This end cap closes a busway housing and guides it into a joint pack; 20,000 are needed a year. In mm, across from the centreline, up from the underside and out from the housing's end: bars 6.5 wide and up to 39 high pass out at -35, -15, 5 and 25. Their steel shoulders, 9.5 wide and up to 40.5 high, end 25 out and may move 2.8 further. An insulating comb fills -41.6 to 31.6, up to 42.2 and 12.5 out. The bars' insulated feet, below 13, reach 24 out. The housing offers 3.8 screw bores at ±56.5, 24.5 up, and side grooves from ±60.5 outward, 20 to 33 up. A 3 mm sponge gasket needs squeezing to 2. The pack takes a 140 x 51 outline and a spigot from -43 to 51, 13.5 to 44.5 up and 30 out, with barriers 5.5 x 4 midway between poles and a coding slot 5.5 x 12 from 32. It works at 400 V; bar thrust goes elsewhere.

Plate, spigot, barriers and coding slot in one insulating piece call for moulding, in PA6-GF30 V0. Everything draws along the bars, with at least 0.6° of draft on all but the two screw holes, which are straight and only 5 deep, so the mould needs no slides.

The plate is 140 x 50.5 and 5 thick. Its back is hollowed by 2 for the gasket; the rim and screw bosses meet the housing and so limit the squeeze. Two angled lugs, 3 deep, locate it in the side grooves before the screws go in.

The spigot is a hood with 1.8 walls, open below for the bars' insulated feet. Its left wall thins to 1.3 for the first 13 out, to make room for the comb. Its front wall starts 28.2 out, so a shoulder that moves by 2.8 still clears it by 0.4. Two 1 mm partitions stand between neighbouring shoulders, and the hollow between them runs on into the barrier, which keeps the walls even. Arched windows guide each bar by its rounded top. Four gussets brace the spigot's sides against the plate.

The model, in build123d:

```python
"""Near flange."""

from functools import cache
from math import isclose
from build123d import *

WIDTH = 140
HEIGHT = 51
POLES = 4
PITCH = 20
FIRST_POLE_X = -35
POLE_XS = [FIRST_POLE_X + i * PITCH for i in range(POLES)]
WEB_XS = [x + PITCH / 2 for x in POLE_XS[:-1]]
POLES_X = sum(POLE_XS) / POLES  # their middle
SIDE_X = WIDTH / 2
PLAY = 0.2  # a side, between short pieces
BAR_PLAY = 0.3  # a side, of a conductor in its liner
HEADROOM = 0.5  # over a conductor in its liner and window
BAR_WIDTH = 6.5
BAR_HEIGHT = 26
BAR_Z = 13
CROWN_Z = BAR_Z + BAR_HEIGHT - BAR_WIDTH / 2  # centre of the fold
LINER_WALL = 1.2
LINER_BORE = BAR_WIDTH + 2 * BAR_PLAY
LINER_WIDTH = LINER_BORE + 2 * LINER_WALL
LINER_CROWN_Z = CROWN_Z + HEADROOM - BAR_PLAY  # centre of the hood
DECK_Z = 44.5
LOWER_BEVEL = 6
UPPER_BEVEL_Z = 38
GROOVE_X = 60.5  # side grooves for the hooks of a tap-off box
GROOVE_Z0 = 20
RAIL_FOOT_X = 37.5
KEY_X1 = -39
EARTH_X = 44.5  # slot for the earth blade of a tap-off box, behind the square window
EARTH_WIDTH = 8
EARTH_Z = 35
PORT_X, PORT_Z = 56.5, 24.5
DRAFT = 0.6  # degrees
ROOT = 0.5  # radius of roots and edges
BLEND = 0.8  # radius at the corners of the plate and its rim
FLANGE_HEIGHT = 50.5
FLANGE_DEPTH = 5
FLANGE_RIM = 2.2
SEAT_DEPTH = 2  # of the hollow back, which holds the gasket
SEEP_WIDTH = 3  # notch in the rim under each side chamber
NOSE_X0, NOSE_X1 = -43, 51
NOSE_Z0, NOSE_Z1 = 13.5, DECK_Z
NOSE_RISE = 3  # degrees; the underside rises toward the tip
NOSE_DEPTH = 30
NOSE_WALL = 1.8
POCKET_WIDTH = 12.4
EARTH_POCKET_X0 = 39
POCKET_Z = NOSE_Z1 - NOSE_WALL
POCKET_DEPTH = NOSE_DEPTH - NOSE_WALL
PARTITION = 1  # without its draft
WINDOW_WIDTH = 9.5
WINDOW_Z = 34.5
TONGUE_WIDTH, TONGUE_DEPTH = 5.5, 4
TONGUE_BLEND = 0.8  # inside
CODE_X0, CODE_X1, CODE_DEPTH = 32, 37.5, 12
GUSSET_ZS = (17, 30.5)
GUSSET_X0, GUSSET_X1 = -60.5, 64.5
GUSSET_DEPTH = 20
GUSSET_THICKNESS = 2
LUG_DEPTH, LUG_WALL, LUG_SIZE, LUG_PLAY = 3, 1.2, 5.5, 0.4
LUG_X, LUG_Z = GROOVE_X + LUG_PLAY, GROOVE_Z0 + LUG_PLAY
LUG_LEAD_IN = 0.3
BOSS_CORNER = 3.5
BOSS_SIZE = 2 * (PORT_Z - LUG_Z)
COLLAR_X0, COLLAR_X1, COLLAR_Z = -46.5, 59, 47  # two ribs on the back, over the gasket
COLLAR_BEVEL = 3
COLLAR_FOOT_Z = 38
SCREW_HOLE = 5.3
RETAINER_LENGTH = 12.5
RETAINER_CHEEK = 1.5  # beside the outer poles
RETAINER_ROOM = LINER_WIDTH + 2 * BAR_PLAY  # for a liner's hood
RETAINER_WIDTH = (POLES - 1) * PITCH + RETAINER_ROOM + 2 * RETAINER_CHEEK
RETAINER_BAY_X0, RETAINER_BAY_DEPTH = POLES_X - RETAINER_WIDTH / 2 - PLAY, RETAINER_LENGTH + 0.5  # its room in the nose
STANDING = (Align.CENTER, Align.MIN)


def arch(width, foot_z, crown_z=CROWN_Z):
    """A round-topped outline about crown_z, down to foot_z."""
    with BuildSketch() as outline:
        with BuildLine():
            Polyline((-width / 2, crown_z), (-width / 2, foot_z), (width / 2, foot_z), (width / 2, crown_z))
            ThreePointArc((width / 2, crown_z), (0, crown_z + width / 2), (-width / 2, crown_z))
        make_face()
    return outline.sketch


def outline_of(*corners):
    """A face through the corners, in either order round it."""
    turn = sum(a[0] * b[1] - b[0] * a[1] for a, b in zip(corners, corners[1:] + corners[:1]))
    with BuildSketch() as outline:
        Polygon(*(corners if turn > 0 else corners[::-1]), align=None)
    return outline.sketch


def span(x0, x1, z0, z1):
    """A rectangle between two corners."""
    return outline_of((x0, z0), (x1, z0), (x1, z1), (x0, z1))


def both_sides(*corners):
    """A face on the right and its mirror image on the left."""
    with BuildSketch() as pair:
        add(outline_of(*corners))
        add(outline_of(*[(-x, z) for x, z in corners]))
    return pair.sketch


def bevelled(top_z):
    """The eight-sided outline that housing and flanges share."""
    top_x = SIDE_X - (top_z - UPPER_BEVEL_Z)
    return both_sides((0, 0), (SIDE_X - LOWER_BEVEL, 0), (SIDE_X, LOWER_BEVEL), (SIDE_X, UPPER_BEVEL_Z), (top_x, top_z), (0, top_z))


def drafted(outline, root, end):
    """A prism of a flange or retainer between two depths, which narrows by the draft from its root."""
    plane = Plane.XZ.offset(root)
    with BuildPart() as prism:
        with BuildSketch(plane):
            add(outline)
        extrude(amount=end - root)
        draft(prism.faces() - prism.faces().filter_by(plane), plane, DRAFT if end > root else -DRAFT)
    return prism.part


def edges_at(part, depth):
    """The edges of such a prism that lie at that depth."""
    return part.edges().filter_by(lambda edge: all(abs((edge @ t).Y + depth) < 0.001 for t in (0, 0.5, 1)))


def roof_and_front_edges(part, root):
    """The edges of the nose, or of a hollow in it, but for those at its root and below."""
    return [edge for edge in part.edges() - edges_at(part, root) if edge.center().Z > NOSE_Z0]


def flange_plate():
    """Closes the side chambers of the housing, and leads into the seal of the joint pack."""
    with BuildSketch() as outline:
        add(bevelled(FLANGE_HEIGHT))
        fillet(outline.vertices(), BLEND)
    with BuildPart() as plate:
        add(drafted(outline.sketch, 0, FLANGE_DEPTH))
        fillet(edges_at(plate, FLANGE_DEPTH), ROOT)
    return plate.part


def flange_nose():
    """With a barrier tongue between each two poles, and a coding groove between the neutral and the earth window."""
    reach = NOSE_DEPTH + TONGUE_DEPTH
    lefts = [-SIDE_X, *[x + TONGUE_WIDTH / 2 for x in WEB_XS]]
    rights = [*[x - TONGUE_WIDTH / 2 for x in WEB_XS], SIDE_X]
    with BuildPart() as nose:
        add(drafted(span(NOSE_X0, NOSE_X1, LOWER_BEVEL, NOSE_Z1), FLANGE_DEPTH, reach))
        for x0, x1 in zip(lefts, rights):
            add(drafted(span(x0, x1, 0, HEIGHT), reach, NOSE_DEPTH), mode=Mode.SUBTRACT)
        add(drafted(span(CODE_X0, CODE_X1, 0, HEIGHT), NOSE_DEPTH, NOSE_DEPTH - CODE_DEPTH), mode=Mode.SUBTRACT)
        fillet(roof_and_front_edges(nose, FLANGE_DEPTH), ROOT)
    return nose.part


def gusset(foot_x, nose_x):
    """A rib from the plate to the side of the nose, about z = 0."""
    half = GUSSET_THICKNESS / 2
    apex_depth = FLANGE_DEPTH + GUSSET_DEPTH * foot_x / (foot_x - nose_x)
    with BuildPart() as rib:
        add(drafted(span(-SIDE_X, SIDE_X, -half, half), FLANGE_DEPTH, FLANGE_DEPTH + GUSSET_DEPTH + NOSE_WALL))
        with BuildSketch():
            add(outline_of((foot_x, -FLANGE_DEPTH), (0, -FLANGE_DEPTH), (0, -apex_depth)))
            add(span(NOSE_X0 + NOSE_WALL, NOSE_X1 - NOSE_WALL, -apex_depth, 0), mode=Mode.SUBTRACT)
        extrude(amount=GUSSET_THICKNESS, both=True, mode=Mode.INTERSECT)
    return rib.part


@cache
def flange_body():
    """The outer shape of the near flange. Its back lies on the end of the housing at y = 0, and the nose points to -Y."""
    reach = NOSE_DEPTH + 2 * TONGUE_DEPTH
    ribs = [gusset(GUSSET_X0, NOSE_X0), gusset(GUSSET_X1, NOSE_X1)]
    underside = Plane.XY.offset(NOSE_Z0).rotated((-NOSE_RISE, 0, 0))
    # The room under the nose, where the legs of the liners come through
    with BuildPart() as mouth:
        add(drafted(span(NOSE_X0, NOSE_X1, -HEIGHT, HEIGHT), FLANGE_DEPTH, 0))
        split(bisect_by=underside, keep=Keep.BOTTOM)
        fillet(mouth.faces().sort_by(Axis.Z)[-1].edges().filter_by(Axis.X, reverse=True), ROOT)
        add(drafted(span(-WIDTH, WIDTH, -HEIGHT, HEIGHT), reach, FLANGE_DEPTH))
        split(bisect_by=underside, keep=Keep.BOTTOM)
    with BuildPart() as body:
        add(flange_plate())
        add(flange_nose())
        with Locations(*[(0, 0, z) for z in GUSSET_ZS]):
            add(ribs)
        # Roots of the nose and the gussets
        front = body.faces().filter_by(Plane.XZ).sort_by(Axis.Y)[-2]
        fillet(front.inner_wires().edges() + body.edges(Select.NEW), ROOT)
        add(mouth.part, mode=Mode.SUBTRACT)
    return body.part


def nose_pocket(x0, x1, depth):
    """A room in the nose, open to the back and below"""
    with BuildPart() as pocket:
        add(drafted(span(x0, x1, LOWER_BEVEL, POCKET_Z), 0, depth))
        fillet(roof_and_front_edges(pocket, 0), ROOT)
    return pocket.part


def tongue_hollow():
    """The room between two poles' partitions, about x = 0, which runs on into the tongue"""
    half, neck = (PITCH - POCKET_WIDTH) / 2 - PARTITION, TONGUE_WIDTH / 2 - NOSE_WALL
    reach = POCKET_DEPTH + TONGUE_DEPTH
    with BuildPart() as hollow:
        add(drafted(span(-half, half, LOWER_BEVEL, POCKET_Z), 0, reach))
        for side in (-1, 1):
            add(drafted(span(side * neck, side * half, 0, HEIGHT), reach, POCKET_DEPTH), mode=Mode.SUBTRACT)
        # Upright corners: a wide blend at the mouth of the neck keeps the wall even.
        *mouth, left, right = edges_at(hollow, POCKET_DEPTH).sort_by(Edge.length)[-4:].sort_by(lambda edge: abs(edge.center().X))
        fillet(mouth, TONGUE_BLEND)
        fillet([left, right, *edges_at(hollow, reach).sort_by(Edge.length)[-2:],
                *(hollow.faces().sort_by(Axis.Z)[-1].edges() - edges_at(hollow, 0))], ROOT)
    return hollow.part


def screw_boss():
    """A boss round the right screw, which bears on the port. Its outer side and a rib to the rim carry the lug"""
    half = BOSS_SIZE / 2
    with BuildSketch() as boss:
        add(span(PORT_X - half, LUG_X + LUG_WALL, LUG_Z, PORT_Z + half))
        fillet(boss.vertices().group_by(Axis.X)[0], BOSS_CORNER)
        add(span(LUG_X, SIDE_X, LUG_Z, LUG_Z + LUG_WALL))
    return boss.sketch


def flange_collar():
    """Two ribs over the gasket. Between them, drips pass behind the rails to the hanger slots and the side grooves."""
    with BuildSketch() as collar:
        add(outline_of((-SIDE_X, 0), (COLLAR_X1, 0), (COLLAR_X1, COLLAR_Z - COLLAR_BEVEL), (COLLAR_X1 - COLLAR_BEVEL, COLLAR_Z), (-SIDE_X, COLLAR_Z)))
        offset(amount=-LUG_WALL, kind=Kind.INTERSECTION, mode=Mode.SUBTRACT)
        add(span(COLLAR_X0, SIDE_X, COLLAR_FOOT_Z, HEIGHT), mode=Mode.INTERSECT)
        add(span(KEY_X1, RAIL_FOOT_X, 0, HEIGHT), mode=Mode.SUBTRACT)
    return collar.sketch


def flange_recess():
    """The hollow of the back, inside a rim and round the collar and the screw bosses. Rim and bosses bear on the housing, and so limit the gasket's squeeze."""
    boss, collar = screw_boss(), flange_collar()
    with BuildSketch() as outline:
        add(bevelled(FLANGE_HEIGHT))
        offset(amount=-FLANGE_RIM, kind=Kind.INTERSECTION)
        # The rim is open under the nose, and under each side chamber to drain it
        add(span(NOSE_X0 - FLANGE_RIM, NOSE_X1 + FLANGE_RIM, -FLANGE_RIM, LOWER_BEVEL))
        with GridLocations(2 * GROOVE_X + SEEP_WIDTH, 0, 2, 1):
            Rectangle(SEEP_WIDTH, 4 * FLANGE_RIM)
        add([boss, boss.mirror(Plane.YZ)], mode=Mode.SUBTRACT)
        fillet(outline.vertices() - outline.edges().filter_by(GeomType.CIRCLE).vertices(), BLEND)
        add(collar, mode=Mode.SUBTRACT)
    with BuildPart() as recess:
        add(drafted(outline.sketch, 0, SEAT_DEPTH))
        fillet(edges_at(recess, SEAT_DEPTH), ROOT)
    return recess.part


def flange_lug():
    """An angle that locates the flange in the right side groove."""
    with BuildSketch() as angle:
        add(span(LUG_X, LUG_X + LUG_SIZE, LUG_Z, LUG_Z + LUG_WALL))
        add(span(LUG_X, LUG_X + LUG_WALL, LUG_Z, LUG_Z + LUG_SIZE))
        fillet(angle.vertices().sort_by_distance((LUG_X + LUG_WALL, LUG_Z + LUG_WALL))[0], BLEND)
    with BuildPart() as lug:
        add(drafted(angle.sketch, 0, -LUG_DEPTH))
        chamfer(edges_at(lug, -LUG_DEPTH), LUG_LEAD_IN)
    return lug.part


def window(width, top_z, arched=False):
    """An opening in the front wall of the nose, about x = 0; the arch guides a conductor by its fold."""
    with BuildSketch() as outline:
        RectangleRounded(width, top_z, ROOT, align=STANDING)
        if arched:
            add(arch(LINER_BORE, BAR_Z, LINER_CROWN_Z))
    return drafted(outline.sketch, POCKET_DEPTH - 2 * ROOT, NOSE_DEPTH + ROOT)


@cache
def make_near_flange():
    lefts = [NOSE_X0 + NOSE_WALL, *[x - POCKET_WIDTH / 2 for x in POLE_XS[1:]], EARTH_POCKET_X0]
    rights = [*[x + POCKET_WIDTH / 2 for x in POLE_XS], NOSE_X1 - NOSE_WALL]
    pockets = [nose_pocket(x0, x1, POCKET_DEPTH) for x0, x1 in zip(lefts, rights)]
    behind_groove = nose_pocket(rights[-2] + PARTITION, EARTH_POCKET_X0 - PARTITION, POCKET_DEPTH - CODE_DEPTH)
    bay = nose_pocket(RETAINER_BAY_X0, (CODE_X0 + CODE_X1) / 2, RETAINER_BAY_DEPTH)
    body, recess, hollow, lug = flange_body(), flange_recess(), tongue_hollow(), flange_lug()
    pole_window, earth_window = window(WINDOW_WIDTH, WINDOW_Z, arched=True), window(EARTH_WIDTH, EARTH_Z)
    with BuildPart() as flange:
        add(body)
        add(recess, mode=Mode.SUBTRACT)
        # Pockets for the saddles and for the earth slot, with two partitions between each two
        add([*pockets, behind_groove], mode=Mode.SUBTRACT)
        with Locations(*[(x, 0) for x in WEB_XS]):
            add(hollow, mode=Mode.SUBTRACT)
        # The retainer's bay, where its posts take over from the partitions
        add(bay, mode=Mode.SUBTRACT)
        # Lugs, blended at their ends into the bosses
        add([lug, lug.mirror(Plane.YZ)])
        lug_roots = edges_at(flange.faces().filter_by_position(Axis.Y, PLAY, LUG_DEPTH), 0)
        fillet(lug_roots.filter_by(lambda edge: isclose(edge.length, LUG_WALL, abs_tol=0.01)), LUG_PLAY)
        # Four arched windows for the conductors; the square one stays empty where the housing is the earth.
        with Locations(*[(x, 0) for x in POLE_XS]):
            add(pole_window, mode=Mode.SUBTRACT)
        with Locations((EARTH_X, 0)):
            add(earth_window, mode=Mode.SUBTRACT)
        with Locations(Plane.XZ.offset(FLANGE_DEPTH)):
            with Locations((-PORT_X, PORT_Z), (PORT_X, PORT_Z)):
                Hole(SCREW_HOLE / 2, FLANGE_DEPTH)
    return flange.part


result = make_near_flange()
```
